A fluxgate probe has to ride ahead of an underwater vehicle's bow, away from the hull's iron. Design the member that carries it forward; one on each side, 24 a year.

Zero is the rear fixing, on the member's axis, forward positive. There a polyethylene tang, 20 × 20 mm with square edges, reaches from −33 to 30 and takes a vertical M6 bolt at 0. A brace supports the member from below at 133, with another vertical M6 screw. The probe's plate hangs on one flank by horizontal M6 bolts at 230 and 330, and ends at 435.

Probe, plate and clamps weigh 4.2 kg, centred at 350 and 86 mm to the side of the axis. Hoisting in a swell doubles that. Nothing magnetic is allowed near the probe, and the member lives in sea water.

The tang wants to go inside, so the member is a tube. The tang's edges are 14.14 mm from the axis; a tube of 34.925 mm with a 3.175 mm wall has a bore radius of 14.29 and slips over it with hardly any play. That is at nominal sizes: a tang 0.4 mm too thick, or a tube wall 0.15 mm too thick, uses up the gap, and ordinary stock can be that far out. So the tang's edges are scraped until the tube slips on.

Aluminium 6061 isn't magnetic, and hard anodising protects it from the sea. Plastic tube would sag and let the probe swing.

Doubled, the load is 82 N, 217 mm ahead of the brace: 18 N m. The weakest section is there, where the vertical screw pierces top and bottom, and it sees 18 000/1700 = 11 MPa. That leaves the tube plenty for a snag or a careless hand.

The load also hangs 86 mm to the side, and twists the tube with 82 × 0.086 = 7 N m. The tube hardly feels it, at 1.4 MPa of shear. But a square tang can turn in a round bore, so only the vertical screws hold the twist. If the tang's bolt takes it alone, it presses the ends of the tang's hole with 6 × 7000/(6 × 20²) = 18 MPa. Polyethylene yields at about 25 MPa, so a hard snag spoils the tang's hole long before it bends the tube.

It is sawn to 475 mm, from 3 mm ahead of the tang's root to 10 mm past the probe's plate. Two vertical and two horizontal holes, 6.6 mm, go right through, so plain bolts do everything.

CAD program (CadQuery, mm):

```python
"""Boom. X is measured from the vehicle's middle, so the brief's zero, the rear fixing, is at X = 875; Z is up."""

import cadquery as cq

BOOM_X = (845, 1320)
BOOM_D = 34.925
BOOM_WALL = 3.175
TANG_X = 875
BRACE_X = 1008
PROBE_PLATE_X = (1105, 1205)
CLEAR = {2: 2.4, 2.5: 2.9, 3: 3.4, 4: 4.5, 5: 5.5, 6: 6.6, 8: 9, 10: 11}

tube = (
    cq.Workplane("YZ", origin=(BOOM_X[0], 0, 0))
    .circle(BOOM_D / 2)
    .circle(BOOM_D / 2 - BOOM_WALL)
    .extrude(BOOM_X[1] - BOOM_X[0])
)

upright_holes = (
    cq.Workplane("XY")
    .pushPoints([(x, 0) for x in (TANG_X, BRACE_X)])
    .circle(CLEAR[6] / 2)
    .extrude(BOOM_D, both=True)
)
cross_holes = (
    cq.Workplane("XZ")
    .pushPoints([(x, 0) for x in PROBE_PLATE_X])
    .circle(CLEAR[6] / 2)
    .extrude(BOOM_D, both=True)
)

result = tube.cut(upright_holes).cut(cross_holes)
```
